Used pipette tips are pushed off by an arm that runs down beside the shaft and moves 12 mm. Heights are from the handle's underside, and radii from the shaft's axis. At the top the arm is held in a moulded clip, 13.8 behind the axis, from -8.5 to -14.5. It passes a nut of 11.2 radius that ends at -15.7, then the shaft, whose radius is 7.2 at -30, 4.45 at -31.5, 4.1 at -60, 2.95 at -60.6 and 2.45 at -101.3. The tip's mouth is 6 mm across and stands at -103; it must be moved at least 3 mm. A tight tip takes 20 N, and a jammed one can put 27 N on the arm. The arm slides on from below, is steam cleaned at 121 °C, and is handled with gloves. The yearly need is 20,000.

The arm has to step in from 13.8 mm to the shaft within a thin space, so I make it from one strip of 304 stainless, 0.76 mm thick. It is stamped, bent and tumbled, which suits this number and leaves no sharp edge for gloves. Two main joggles bring it in to 5.1 mm and then 3.5 mm, just clear of the shaft's steps. It is up to 6 mm wide where it steps in. A Ø2 hole at the top keys it in the clip.

The lower end is curled into a collar of 2.75 inner radius, which slides on the shaft and bears on the tip's rim. It ends at -94.5, so 12 mm of travel closes the 8.5 mm gap and moves the tip 3.5.

The bends are the weak spot. I estimate that annealed strip starts to yield between 21 and 34 N, by how the shaft props it. That covers 20 N barely and a jam at 27 N perhaps not, so quarter-hard stock should be tested.

The part in OpenSCAD (millimetres):

```openscad
// Ejector arm.

$fn = 96;

eps = 0.01;

CLIP_Z = -7.5;
CLIP_H = 7;
ARM_T = 0.76;
ARM_BEND_R = 8;
ARM_HOLE = 2;
ARM_HOLE_Z = CLIP_Z - 4;
ARM_PATH = [[13.8, CLIP_Z - 1], [13.8, -16], [11.3, -30], [5.1, -38], [5.1, -59.5], [3.5, -66], [3.5, -85]];  // middle of the strip
ARM_WIDTHS = [[4.6, ARM_PATH[0][1]], [4.6, CLIP_Z - CLIP_H], [6, -17], [6, -30], [5.6, -58], [4.6, -67], [4.6, -83.2], [3, -84]];
COLLAR_R = 2.75;
COLLAR_CORNER = 0.8;
COLLAR_LIP = 0.8;
COLLAR_SEAM = 0.1;
COLLAR_END = -94.5;
COLLAR_H = 5.2;
SCALLOP_R = 5.2;
SCALLOP_AT = [-COLLAR_R, COLLAR_END + COLLAR_H + SCALLOP_R];

back = ARM_PATH[len(ARM_PATH) - 1][0];
top = ARM_PATH[len(ARM_PATH) - 1][1];
neck = ARM_WIDTHS[len(ARM_WIDTHS) - 1][0] / 2;

function reverse(list) = [for (i = [len(list) - 1 : -1 : 0]) list[i]];

// Each half of the collar: a tight corner and the wrap round the shaft, in degrees.
function collar_bends() =
    let (
        x = neck,
        y = back - ARM_T / 2 - COLLAR_CORNER,
        reach = norm([x, y]),
        rise = COLLAR_R - COLLAR_CORNER,
        corner = atan2(x, y) + acos(rise / reach)
    )
    [corner, 180 - corner - atan2(COLLAR_LIP + COLLAR_SEAM / 2, COLLAR_R)];

// Point on an arc, with the angle clockwise from +y.
function on_arc(center, radius, angle) = center + radius * [sin(angle), cos(angle)];

// Points along an arc, both ends included.
function arc(center, radius, from, to) =
    let (n = max(2, ceil(abs(to - from) * $fn / 360)))
    [for (i = [0 : n]) on_arc(center, radius, from + (to - from) * i / n)];

// End of the straight lip that runs on from the wrap.
function lip_end(radius, angle) =
    on_arc([0, 0], radius, angle) + COLLAR_LIP * [cos(angle), -sin(angle)];

// Direction of the left-hand normal of a segment, clockwise from +y.
function normal_angle(p, q) = -atan2(q[1] - p[1], q[0] - p[0]);

// One side of a strip with bends of radius r along its middle; d is the distance to the left.
function strip_side(path, r, d) =
    let (
        last = len(path) - 1,
        a = [for (i = [0 : last - 1]) normal_angle(path[i], path[i + 1])]
    )
    [
        on_arc(path[0], d, a[0]),
        for (i = [1 : last - 1])
            let (
                s = sign(a[i - 1] - a[i]),  // 1 for a left turn
                center = on_arc(path[i], s * r / cos((a[i] - a[i - 1]) / 2), (a[i - 1] + a[i]) / 2)
            )
            each arc(center, d - s * r, a[i - 1], a[i]),
        on_arc(path[last], d, a[last - 1])
    ];

// joggled strip
module strip() {
    path = [for (i = [0 : len(ARM_PATH) - 2]) ARM_PATH[i], [back, COLLAR_END]];
    r = ARM_BEND_R + ARM_T / 2;
    rotate([90, 0, 90])
        linear_extrude(10, center = true)
            polygon(concat(
                strip_side(path, r, ARM_T / 2),
                reverse(strip_side(path, r, -ARM_T / 2))
            ));
}

module outline() {
    side = [for (w = ARM_WIDTHS) [w[0] / 2, w[1]], [neck, COLLAR_END]];
    rotate([90, 0, 0])
        linear_extrude(40, center = true)
            difference() {
                polygon(concat(reverse(side), [for (p = side) [-p[0], p[1]]]));
                translate([0, ARM_HOLE_Z])  // keys it in the clip
                    circle(d = ARM_HOLE);
            }
}

// collar; its back is flat for the bends
module collar_half() {
    bends = collar_bends();
    corner = bends[0];
    end = corner + bends[1];
    bend = [neck, back - ARM_T / 2 - COLLAR_CORNER];
    shaft = [0, 0];
    corner_out = COLLAR_CORNER + ARM_T;
    wrap_out = COLLAR_R + ARM_T;
    polygon(concat(
        [[neck - eps, back - ARM_T / 2]],
        arc(bend, COLLAR_CORNER, 0, corner),
        arc(shaft, COLLAR_R, corner, end),
        [lip_end(COLLAR_R, end), lip_end(wrap_out, end)],
        arc(shaft, wrap_out, end, corner),
        arc(bend, corner_out, corner, 0),
        [[neck - eps, back + ARM_T / 2]]
    ));
}

module collar() {
    difference() {
        translate([0, 0, COLLAR_END])
            linear_extrude(top - COLLAR_END)
                for (m = [0, 1])
                    mirror([m, 0])
                        collar_half();
        // scallop
        translate([0, SCALLOP_AT[0], SCALLOP_AT[1]])
            rotate([0, 90, 0])
                cylinder(r = SCALLOP_R, h = 10, center = true);
    }
}

module ejector_arm() {
    union() {
        intersection() {
            strip();
            outline();
        }
        collar();
    }
}

ejector_arm();
```
